A pair of levers turns the tilting arm of a lifting head. With the arm in its face-down position, take x forward and z up from the tilt axis. Each lever is welded to a 50 mm hub tube at the origin and to an upright arm plate whose rear face is x = 40 mm; a kingpin loads that plate at z = −80. A link drives a 25 mm pin at (−178, −82); at stall it pushes with 22 kN along x face down, and with 15 kN at 68° below x when the pane is upright. A 20 mm thick kingpin lug is welded to the lever's inner face from x = −108 to −88 and z = −66 to −30. Between x = −122 and −74, swinging lugs pass below, reaching up to z = −87. An M5 hose clip goes at (−55, −25). The yearly need is 120.

The lever is a flat plate loaded in its own plane, so it is laser-cut from 12 mm S355. The 25 mm bore is reamed in line with its partner after welding.

The outline joins a 33 mm radius round the hub to a 23 mm radius at the link pin. A straight lower edge would hit the swinging lugs, so a hollow of 98 mm radius lifts it to z = −82 at the lugs' rear edge, where about 5 mm remains. From there the edge climbs straight, and clears the lugs' front edge by over 20 mm.

That hollow leaves the lever about 53 mm deep just behind the kingpin lug. At stall with the pane upright, the link's 15 kN acts 69 mm off its centre: 1.03 kN·m over 5,600 mm³ is about 185 MPa, before any local peak at the lug's weld. The bending grows toward the hub, and the stress with it. Near x = −35 the lever is 65 mm deep and the force acts 157 mm off its centre: 2.35 kN·m over 8,500 mm³ is about 275 MPa. This leaves out the kingpin's upward push on its lug, which eases it. S355 yields at 355 MPa, so the lever holds at stall with a factor of about 1.3.

The front edge is straight from z = 18 to −84. It gives a 102 mm weld and backs the arm plate down past the kingpin. A 5.5 mm hole takes the clip's screw.

The part in FreeCAD (millimetres):

```python
"""Tilt lever, drawn flat: y here is the arm's z, and the thickness runs along z from 0."""

import math
import FreeCAD as App
import Part
from FreeCAD import Vector

HEAVY = 12
CLEAR = {3: 3.4, 5: 5.5, 6: 6.6, 8: 9, 10: 11, 12: 13.5, 16: 17.5}
PIN_D = 25
HUB_D = 50
LEVER_AT = (-178, -82)
LEVER_R = 23
LEVER_HUB_R = 33
LEVER_TOE = (22, -84)  # backs the arm plate down to the king pin, which carries an upright pane
LEVER_HOLLOW = (-86, -173, 98)  # clears the carrier lugs at full swing: centre, radius
CLIP_AT = (-55, -25)
ARM_X = (40, 126)
ARM_EAR = 18


def polar(r, angle, about=(0, 0)):
    return (about[0] + r * math.cos(math.radians(angle)), about[1] + r * math.sin(math.radians(angle)))


def closed(arcs):
    """The face inside a chain of corners (one point) and arcs (three points), joined by lines."""
    edges = []
    for this, after in zip(arcs, arcs[1:] + arcs[:1]):
        if len(this) == 3:
            edges.append(Part.Arc(*this).toShape())
        if (after[0] - this[-1]).Length > 1e-6:
            edges.append(Part.LineSegment(this[-1], after[0]).toShape())
    return Part.Face(Part.Wire(edges))


def belt(circles):
    """The outline that runs anticlockwise round circles (x, y, radius); a negative radius is a hollow."""
    normals = []
    for (x, y, r), (u, v, s) in zip(circles, circles[1:] + circles[:1]):
        normals.append(math.degrees(math.atan2(v - y, u - x) - math.acos((r - s) / math.hypot(u - x, v - y))))
    arcs = []
    for k, (x, y, r) in enumerate(circles):
        sweep = (normals[k] - normals[k - 1]) % 360 - 360 * (r < 0)
        arcs.append([Vector(*polar(r, normals[k - 1] + sweep * f, (x, y)), 0) for f in ((0, 0.5, 1) if r else (0,))])
    return closed(arcs)


def flat(outline, t, *cuts):
    """A plate with an outline and round holes (points, diameter)."""
    plate = outline.extrude(Vector(0, 0, t))
    holes = [Part.makeCylinder(d / 2, t, Vector(x, y, 0)) for points, d in cuts for x, y in points]
    return plate.cut(holes)


x, z, r = LEVER_HOLLOW
outline = belt([(*LEVER_TOE, 0), (ARM_X[0], LEVER_TOE[1], 0), (ARM_X[0], ARM_EAR, 0), (0, 0, LEVER_HUB_R), (*LEVER_AT, LEVER_R), (x, z, -r), (-12, -74, -28)])

result = flat(outline, HEAVY, ([(0, 0)], HUB_D + 0.2), ([LEVER_AT], PIN_D), ([CLIP_AT], CLEAR[5]))
Part.show(result)
```
